In a robot's leg drive, three planet gears turn on pins that stand in a carrier. This part supports the pins' free ends. Datum: the gear axis, at the end face of the carrier's posts.

- Pins: 10 mm, pressed in, at radius 22.05 mm and 0°, 120° and 240°. They end 3.5 mm behind the datum face.
- Posts at 60°, 180° and 300°. Each has an M4 thread and a 4 mm dowel, 28.3 mm out and 4 mm to either side of the post's centre line. Seen from the rotor, the dowel is clockwise of the screw.
- A spinning nose, 20 mm across, comes from behind to 1.5 mm from the datum face. The rotor's web spins 5.5 mm behind that face.
- The ring gear's teeth leave a space 74.5 mm across.
- Peak output torque is 225 N m; about half of each pin's load comes here.
- Runs in grease. 400 are needed a year.

Each pin carries 225 / 0.02205 / 3 = 3.4 kN, so about 1.7 kN arrives at this end. On 3 mm of steel round a 10 mm pin that is 57 MPa, which C45 bears easily. A flat part of this thickness is quick to cut by laser, and no bending is needed.

The outline wraps round the holes: 9 mm radius at the pins, 5.5 mm at screws and dowels. It fits a 68.2 mm circle and stays 3 mm inside the ring's teeth. The middle is open at 22 mm, 1 mm clear of the spinning nose.

Screw heads are countersunk on the rotor's side, so only the pins' ends stand toward the web, by 0.5 mm, and 2 mm stay free. The dowels, not the screws, take the torque to the posts, about 1.3 kN each.

A laser can't hold press fits. The holes for pins and dowels are therefore reamed with the plate screwed to its carrier, and the two stay together as a pair.

CAD program (FreeCAD, mm):

```python
"""Carrier plate. Its rotor side lies on z = 0, and the posts' end face, the brief's datum, on z = 3."""

import math
import FreeCAD as App
import Part
from FreeCAD import Vector


def polar(radius, angle):
    return radius * math.cos(math.radians(angle)), radius * math.sin(math.radians(angle))


PRESS = 0.02
CLEAR = {2: 2.2, 2.5: 2.7, 3: 3.4, 4: 4.5, 5: 5.5, 6: 6.6}
SUNK_HEAD = 2.24  # ISO 10642 head diameter, in thread diameters
MODULE = 0.7
SUN = 18
PLANET = 45
PLANETS = 3
CARRIER_R = MODULE * (SUN + PLANET) / 2
PLANET_PIN = (10, 28)
CARRIER_PLATE = 3
CARRIER_PLATE_BORE = 22
CARRIER_POST, CARRIER_RIM = (28.3, 4, 5), 9  # between the planets: radius, from the middle to screw and dowel, round each; the plate round a planet's pin


def belt(wheels):
    """A face round circles (u, v, radius), anticlockwise."""
    headings = [math.degrees(math.atan2(b[1] - a[1], b[0] - a[0]) + math.asin((a[2] - b[2]) / math.hypot(b[0] - a[0], b[1] - a[1]))) for a, b in zip(wheels, wheels[1:] + wheels[:1])]
    turns = []
    for k, (u, v, radius) in enumerate(wheels):
        sweep = (headings[k] - headings[k - 1]) % 360
        turns.append([Vector(u, v, 0) + Vector(*polar(radius, headings[k - 1] + sweep * share - 90), 0) for share in (0, 0.5, 1)])
    return closed(turns)


def closed(turns):
    """Straight lines from turn to turn; a turn is (start, middle of its arc, end)."""
    edges = []
    for (start, middle, end), following in zip(turns, turns[1:] + turns[:1]):
        edges.append(Part.Arc(start, middle, end).toShape())
        edges.append(Part.LineSegment(end, following[0]).toShape())
    return Part.Face(Part.Wire(edges))


def holes(places, d, depth):
    """Holes that run along +z from each place."""
    return [Part.makeCylinder(d / 2, depth, place) for place in places]


def countersunk(places, m, depth):
    """Screw holes along +z, with the head's cone at each place."""
    sink = (SUNK_HEAD * m - CLEAR[m]) / 2
    cone = Part.makeCone(SUNK_HEAD * m / 2, CLEAR[m] / 2, sink)
    shank = Part.makeCylinder(CLEAR[m] / 2, depth - sink, Vector(0, 0, sink))
    tool = cone.fuse(shank)
    return [tool.translated(place) for place in places]


def planet_places():
    return [Vector(*polar(CARRIER_R, 360 * k / PLANETS), 0) for k in range(PLANETS)]


def post_pairs():
    """The screws and the dowels in the carrier's posts."""
    turns = [App.Rotation(Vector(0, 0, 1), 360 * (k + 0.5) / PLANETS) for k in range(PLANETS)]
    return [[turn.multVec(Vector(CARRIER_POST[0], way * CARRIER_POST[1], 0)) for turn in turns] for way in (-1, 1)]


screwed, dowelled = post_pairs()
rims = [[(p.x, p.y, radius) for p in places] for places, radius in ((planet_places(), CARRIER_RIM), (screwed, CARRIER_POST[2] + 0.5), (dowelled, CARRIER_POST[2] + 0.5))]
plate = belt([rim for third in zip(*rims) for rim in third]).extrude(Vector(0, 0, CARRIER_PLATE))

cuts = holes(planet_places(), PLANET_PIN[0] - PRESS, CARRIER_PLATE)
cuts += holes([Vector(0, 0, 0)], CARRIER_PLATE_BORE, CARRIER_PLATE)
cuts += countersunk(screwed, 4, CARRIER_PLATE)
cuts += holes(dowelled, 4 + PRESS, CARRIER_PLATE)

result = plate.cut(cuts)
Part.show(result)
```
